- Keeps spray from flying out sideways in front of a waterjet machine's left bridge leg, into an aisle where people walk.
- It travels with the bridge at up to 20.3 m/min.
- Datum: the bridge's front face and its underside at mid-span. The jet works 310 mm in front of that face.
- It hangs on the outside of a steel plate, at two M6 threads 25 mm above the underside, one 85 mm in front of the face and one 12 mm behind it.
- The top of the guide rail's pleated cover lies 337 mm below the underside.
- Cables come down the leg from 70 mm behind the face.
- Water, garnet, one or two shifts.
- Yearly need: 60.

People pass close to a moving bridge, so the shield has to give way when it brushes an arm. I cut it from 3 mm EPDM sheet, which stands water and stays flexible. A flat outline needs no mould, which 60 a year would not pay for.

The flap ends 305 mm below the bridge's underside, 32 mm higher than the top of the rail's cover. Its rear edge is upright, 30 mm behind the face, and clears the cables. The flap is a rectangle, 430 mm wide and 345 mm high, and reaches 400 mm in front of the bridge, 90 mm past the jet. One that reached only 235 mm would end 75 mm short of the jet, and spray that flies straight sideways would pass in front of it.

The steel plate ends 130 mm in front of the face, and the rubber alone would fold beyond it. A polyethylene strip, 430 x 50 x 5 mm, therefore runs along the outside of the flap's top. It is a flat piece of its own, with the same holes; the model draws the rubber only. Four 4 mm stainless rivets join the two, with 12 mm washers on both sides. They sit in front of the plate, where their heads don't hold the flap off it. The strip still gives way to an arm: a push of 5 N at its front end bends it about 70 mm aside.

It weighs about 0.64 kg with its strip, so two screws are enough. Rubber under a plain screw would creep and let it work loose. The 9.5 mm holes in flap and strip therefore go round steel sleeves, 7.5 mm long. The M6 x 16 screws tighten on these through washers, which press on the strip and so squeeze the 3 mm sheet by a sixth; 6.9 mm of each screw is left for the 8 mm plate. The washers are large ones, 18 mm across: a plain M6 washer of 12 mm laps the hole's edge by only 1.25 mm, and would in time sink into the polyethylene and ease the squeeze.

The model, in build123d:

```python
"""Splash flap. Hangs on the steel plate at the bridge's left end, whose outside is x = 0.
A polyethylene strip, 430 x 50 x 5 with the same holes, is riveted along the outside of its top.

y runs back from the bridge's front face, and z up from the floor; the bridge's underside at mid-span is z = 1285.
"""

from build123d import *

X = Vector(1, 0, 0)
Y = Vector(0, 1, 0)
FLAP_T, FLAP_TOP, FLAP_Z, FLAP_YS, FLAP_SCREWS = 3, 1325, 980, (-400, 30), [(y, 1310) for y in (-85, 12)]
FLAP_RIVETS = [(y, 1300) for y in (-380, -305, -230, -155)]  # for the strip, in front of the steel plate
FLAP_SPACER = (9, 6.4, 7.5)  # outside, bore, length, through strip and flap: the screws tighten on it, and squeeze the rubber by a sixth


def boss(d, length, spots, along, mode=Mode.ADD):
    with Locations(*[Plane(spot, z_dir=along) for spot in spots]):
        Cylinder(d / 2, length, align=(Align.CENTER, Align.CENTER, Align.MIN), mode=mode)


def drill(d, depth, spots, along):
    boss(d, depth, spots, along, Mode.SUBTRACT)


def outline(points):
    """A polygon of (u, v) or (u, v, corner radius)."""
    area = sum(a[0] * b[1] - b[0] * a[1] for a, b in zip(points, [*points[1:], points[0]]))
    with BuildSketch() as sketch:
        Polygon(*[p[:2] for p in (points if area > 0 else points[::-1])], align=None)
        for radius in sorted({p[2] for p in points if len(p) > 2 and p[2]}):
            corners = [Vector(p[:2]) for p in points if len(p) > 2 and p[2] == radius]
            fillet([v for v in sketch.vertices() if any((Vector(v) - c).length < 1e-4 for c in corners)], radius)
    return sketch.sketch


def prism(section, along, start, end, mode=Mode.ADD):
    """Extrudes a sketch or a polygon: (y, z) along X, (x, z) along Y, (x, y) along Z."""
    plane = Plane.YZ if along == X else Plane.XZ if along == Y else Plane.XY
    section = outline(section) if isinstance(section, list) else section
    extrude(Pos(along * start) * (plane * section), end - start, dir=along, mode=mode)


front, back = FLAP_YS
with BuildPart() as part:
    prism([(front, FLAP_TOP, 6), (back, FLAP_TOP, 6), (back, FLAP_Z, 10), (front, FLAP_Z, 10)], X, -FLAP_T, 0)
    drill(FLAP_SPACER[0] + 0.5, FLAP_T, [(0, y, z) for y, z in FLAP_SCREWS], -X)
    drill(4.1, FLAP_T, [(0, y, z) for y, z in FLAP_RIVETS], -X)

result = part.part
```
